- Closes the front of a machine stand and carries the small door through which a reel of film is changed.
- Datum: the centre of the opening, 560 × 355 mm, seen from the front. M5 threads lie at ±265 and ±162.5 mm, in tabs set 2 mm behind the frame's face.
- Reel: 210 mm across, 20 mm wide, standing edge-on behind the panel. Its centre is on the centre line, 12.5 mm up. It slides 60 mm to the right off its spindle, then comes out forward.
- Door: a pan 350 × 265 mm, 2 mm thick, centred 13 mm up, about 2 kg. Its hinges take M4 screws 194 mm to the left, at −84, −54, 80 and 110 mm.
- A pot magnet, 13 mm across with an M4 stud, holds the door from inside its rim, 163 mm to the right and 13 mm up.
- Indoor use; 40 a year.

This is a flat sheet, 556 × 351 × 2 mm, laser-cut from DC01. The tabs sit 2 mm back, so a 2 mm sheet comes flush with the frame, and the gap all round is 2 mm. Four 5.5 mm holes take the M5 screws.

The reel sets the door opening. It is 243 mm high and centred 13 mm up, which leaves about 16 mm above and below the 210 mm reel. Its width is 306 mm. With the reel slid 60 mm aside, more than 80 mm stay free beside it for a hand.

The door laps the opening by 22 mm at each side and 11 mm at top and bottom. The side lap makes room for the magnet, which stands between the opening's edge and the door's rim with 3.5 mm on either side.

Two millimetres hold fewer than three turns of M4, so the hinge holes are 6 mm, for rivet nuts. The magnet's stud goes through a 4.5 mm hole.

The model, in CadQuery:

```python
"""Stand front panel."""

import cadquery as cq


def grid(us, vs):
    return [(u, v) for u in us for v in vs]


def both(size):
    return -size, size


SHEET = 2  # every cover; inside bend radius 1 t
SEAM = 2  # gap round doors and panels
CLEAR = {3: 3.4, 4: 4.5, 5: 5.5, 6: 6.6, 8: 9, 10: 11, 12: 13.5, 16: 17.5}
RIVET_NUT = {4: (6, 10), 5: (7, 12), 6: (9, 15), 8: (11, 17)}  # hole and length
BASE_TOP = 250
TUBE = 50
BODY_W = 660  # stand, hood, front plate and table
STAND_TOP = 655
BAY_W = BODY_W - 2 * TUBE
BAY_H = STAND_TOP - TUBE - BASE_TOP
TAB = 30
HATCH_W = 350
HATCH_H = 265
HATCH_UP = 13
HATCH_LAP = 22
HINGE_R = 6
HINGE_HOLE = 13
HATCH_HINGE_L, HATCH_HINGES = 50, (HATCH_UP - 82, HATCH_UP + 82)
HATCH_PIVOT = -HATCH_W / 2 - HINGE_R
MAGNET_AT = (HATCH_W / 2 - 12, HATCH_UP)


def rounded(w, h, r, at=(0, 0)):
    return cq.Workplane("XY").center(*at).rect(w, h).extrude(-SHEET).edges("|Z").fillet(r)


def bay_tabs(width):
    return grid(both((width - TAB) / 2), both((BAY_H - TAB) / 2))


def bay_panel(width):
    panel = rounded(width - 2 * SEAM, BAY_H - 2 * SEAM, 2)
    return panel.pushPoints(bay_tabs(width)).hole(CLEAR[5])


def hinge_holes(length):
    return grid([HINGE_HOLE], both(length / 2 - 10))


result = (
    bay_panel(BAY_W)
    .cut(rounded(HATCH_W - 2 * HATCH_LAP, HATCH_H - HATCH_LAP, 8, (0, HATCH_UP)))
    .pushPoints([(HATCH_PIVOT - u, up + v) for up in HATCH_HINGES for u, v in hinge_holes(HATCH_HINGE_L)])
    .hole(RIVET_NUT[4][0])
    .pushPoints([MAGNET_AT])
    .hole(CLEAR[4])
)
```
